The door of a wafer pod seals upward against a lip, and this is the seal between them. It lies in a groove 6.6 mm wide and 3 mm deep, whose middle line is a 190.4 x 184.4 mm rectangle with 13.2 mm corners. On the groove's floor runs a land 4.4 mm wide and 0.8 mm high. The lip is 2.2 mm wide and centred on the groove; it stops 3.8 mm above the floor, and 3 mm once the door is drawn up. Closing may take about 90 N in all. Four 4 mm slots drain the groove outward, 50 mm either side of the middle of the two 190.4 mm sides. The seal stays in when the door is washed and dried at 60 °C, yet comes out by hand once a year.

Spread over a line of about 730 mm, 90 N is only 0.12 N/mm, too little to squeeze a solid section. So the seal bends instead: a 1.2 mm wide bead stands on a 0.8 mm web between two 1 mm legs. I choose silicone of 40 Shore A, compression moulded and post-cured.

The bead's top is 4.2 mm above the groove's floor. The lip presses it down 0.4 mm before the door is drawn up, and 1.2 mm after. The hollow leaves 1.4 mm between web and land, so the web still doesn't bottom.

The section is 6.4 mm wide and slips into the groove. A ring 0.8 mm high at the foot of each leg is 0.2 mm too wide on its side and grips, so no glue is needed and the seal peels out.

Four 4 mm notches in the outer leg meet the drain slots and let air and wash water out from under the web.

The part in FreeCAD (millimetres):

```python
"""Door gasket."""

import FreeCAD as App
import Part
from FreeCAD import Vector

PLAY = 0.2
MOUTH_X, MOUTH_Y, MOUTH_R, LIP_T = 188, 182, 12, 2.4  # passes a SEMI E1 cassette, taken as 178 wide
SEAL_LEG, SEAL_BEAD = 1, 1.2
GASKET_W, GASKET_T, GASKET_WEB, GASKET_H = 6.4, 3, 0.8, 4.2
GASKET_GRIP, TOE_H, VENT_W, VENT_PITCH = 0.2, 0.8, 4, 100


def rounded(x, y, r, height, grow=0):
    """A block with a rounded rectangle as its base, grown all round."""
    length, width = x + 2 * grow, y + 2 * grow
    block = Part.makeBox(length, width, height, Vector(-length / 2, -width / 2, 0))
    corners = [e for e in block.Edges if e.BoundBox.ZLength > height / 2]
    return block.makeFillet(r + grow, corners)


def gasket_band(width, height):
    """A band along the line on which the door seals to the base frame."""
    outer = rounded(MOUTH_X, MOUTH_Y, MOUTH_R, height, (LIP_T + width) / 2)
    inner = rounded(MOUTH_X, MOUTH_Y, MOUTH_R, height, (LIP_T - width) / 2)
    return outer.cut(inner)


def bridge_seal(band, width, top, web, height):
    """A bead on a web between two legs; the web bends, so a light load seals it."""
    seal = band(width, top).fuse(band(SEAL_BEAD, height)).removeSplitter()
    rims = [e for e in seal.Edges if e.CenterOfMass.z > height - 0.01]
    seal = seal.makeFillet(SEAL_BEAD / 3, rims)
    return seal.cut(band(width - 2 * SEAL_LEG, top - web))


gasket = bridge_seal(gasket_band, GASKET_W, GASKET_T, GASKET_WEB, GASKET_H)

# A ring on each leg grips in the door's groove
toes = gasket_band(GASKET_W + PLAY + 2 * GASKET_GRIP, TOE_H).cut(gasket_band(GASKET_W - SEAL_LEG, TOE_H))
gasket = gasket.fuse(toes).removeSplitter()

# Notches in the outer leg let air and wash water out from under the web
vent_y = (MOUTH_Y + LIP_T + GASKET_W) / 2
for x in (-VENT_PITCH / 2, VENT_PITCH / 2):
    for y in (-vent_y, vent_y):
        corner = Vector(x - VENT_W / 2, y - 1.5 * SEAL_LEG, 0)
        gasket = gasket.cut(Part.makeBox(VENT_W, 3 * SEAL_LEG, GASKET_T - GASKET_WEB, corner))

result = gasket.removeSplitter()
Part.show(result)
```
